Concrete falls on the elbow cylinder of a demolition arm, and this guard, 60 a year, shields its barrel and keeps a second guard in line that moves with the rod. Measured along the cylinder from its base pin, the 57.15 mm barrel ends at 440 mm; a seat on it, 36.5 mm from the axis, has two M6 threads at 52 and 80 mm. The rod's guard is a channel with outer faces 33.15 mm from the axis on three sides, and slides in and out on plastic glides with 3 mm heads and 6 mm stems; on the fourth side a valve and pipe, up to 29 mm each side of the axis, must stay free, and the whole cylinder swings between turret plates 107 mm apart.

Three sides need cover and the fourth must stay open for valve and pipe, so the guard is a channel. I fold it from 2.28 mm DC01, laser cut with all its holes.

The seat sets the inside at 36.5 mm from the axis. Less the 3 mm glide, that leaves 0.35 mm to the rod's guard, enough to slide with paint and dust. The outside is 77.6 mm wide, which leaves nearly 15 mm to each turret plate.

It runs from 42 to 452 mm, so it covers the barrel's end. Both screws sit at the base, at 52 and 80 mm, and the free end is held only by its glides: one in the web and one in each flange, 14 mm from the edge.

The flanges reach 20 mm past the axis, to cover the barrel's sides. At both ends they are cut back at a slant, and enough flange remains at the free end to hold the glides.

The part in FreeCAD (millimetres):

```python
"""Elbow barrel guard. A channel that is screwed to a seat on the barrel and runs along Z, with z = 0 at the base pin; its web lies toward +X."""

import FreeCAD as App
import Part
from FreeCAD import Vector

SHEET = 2.28
T8 = 7.94
CLEAR = {4: 4.5, 6: 6.6, 8: 9, 10: 11, 12: 13.5}  # clearance holes
BARREL_D = 57.15
GUARD_SECTION = {"rod": (2.3, 14), "barrel": (T8, 20)}  # room round the barrel, and how far the flanges pass the axis
GUARDS = {"elbow": {"rod": (-8, 400), "barrel": (42, 452)}, "wrist": {"rod": (-8, 400), "barrel": (42, 452)}, "tilt": {"rod": (-22, 280), "barrel": (45, 363)}}  # from and to, each from its own pin
GUARD_CUT_BACK = 50
GUARD_SCREWS = {"rod": (26, 16.5), "barrel": (24, 14)}
GUARD_SLOT = (36, 12)
SLIDER_BACK = 14
SLIDER_HOLE = 6


def rounded_block(half, radius):
    """A block as long as the guard, from the lips to x = half, with its two corners toward +X rounded."""
    block = Part.makeBox(lip + half, 2 * half, length - start, Vector(-lip, -half, start))
    corners = [e for e in block.Edges if e.CenterOfMass.x > half - 0.01 and abs(e.CenterOfMass.y) > half - 0.01]
    return block.makeFillet(radius, corners)


def side_cut(points):
    """A prism across the whole guard, from its (x, z) outline."""
    outline = [Vector(x, -back, z) for x, z in points]
    return Part.Face(Part.makePolygon(outline + outline[:1])).extrude(Vector(0, 2 * back, 0))


X, Y = Vector(1, 0, 0), Vector(0, 1, 0)


def guard_screws(kind, end):
    """Across the guard's web, and along it."""
    along, half = GUARD_SCREWS[end]
    return [(side * half, along) if end == "rod" else (0, GUARDS[kind][end][0] + along + side * half) for side in (-1, 1)]


def guard_sliders(kind, end):
    """On the inside of web and flanges: the place of each, and the way out."""
    inside, z, x = BARREL_D / 2 + GUARD_SECTION[end][0], GUARDS[kind][end][1] - SLIDER_BACK, 0 if end == "rod" else 23
    return [(Vector(inside, 0, z), X), (Vector(x, inside, z), Y), (Vector(x, -inside, z), -Y)]


kind = "elbow"
end = "barrel"

(start, length), (room, lip) = GUARDS[kind][end], GUARD_SECTION[end]
back = BARREL_D / 2 + room + SHEET
part = rounded_block(back, 2 * SHEET).cut(rounded_block(back - SHEET, SHEET))

if end == "rod":
    cuts = [side_cut([(-lip - 1, start - 1), (24.5, start - 1), (24.5, 10), (14, 24), (-lip - 1, 44)])]
else:
    cuts = [
        side_cut([(-lip - 1, start - 1), (14, start - 1), (14, start + 8), (-lip - 1, start + 58)]),
        side_cut([(-lip - 1, length - GUARD_CUT_BACK - 14), (2, length - GUARD_CUT_BACK), (14, length - 24), (14, length + 1), (-lip - 1, length + 1)]),
    ]

for y, z in guard_screws(kind, end):
    cuts.append(Part.makeCylinder(CLEAR[6] / 2, SHEET, Vector(back - SHEET, y, z), X))
if (kind, end) == ("tilt", "rod"):
    slot_length, slot_width = GUARD_SLOT
    straight = slot_length - slot_width
    cuts.append(Part.makeBox(SHEET, slot_width, straight, Vector(back - SHEET, -slot_width / 2, 6 - straight / 2)))
    for side in (-1, 1):
        cuts.append(Part.makeCylinder(slot_width / 2, SHEET, Vector(back - SHEET, 0, 6 + side * straight / 2), X))
for at, way in guard_sliders(kind, end):
    cuts.append(Part.makeCylinder(SLIDER_HOLE / 2, SHEET, at, way))

for tool in cuts:
    part = part.cut(tool)

result = part.removeSplitter()
Part.show(result)
```
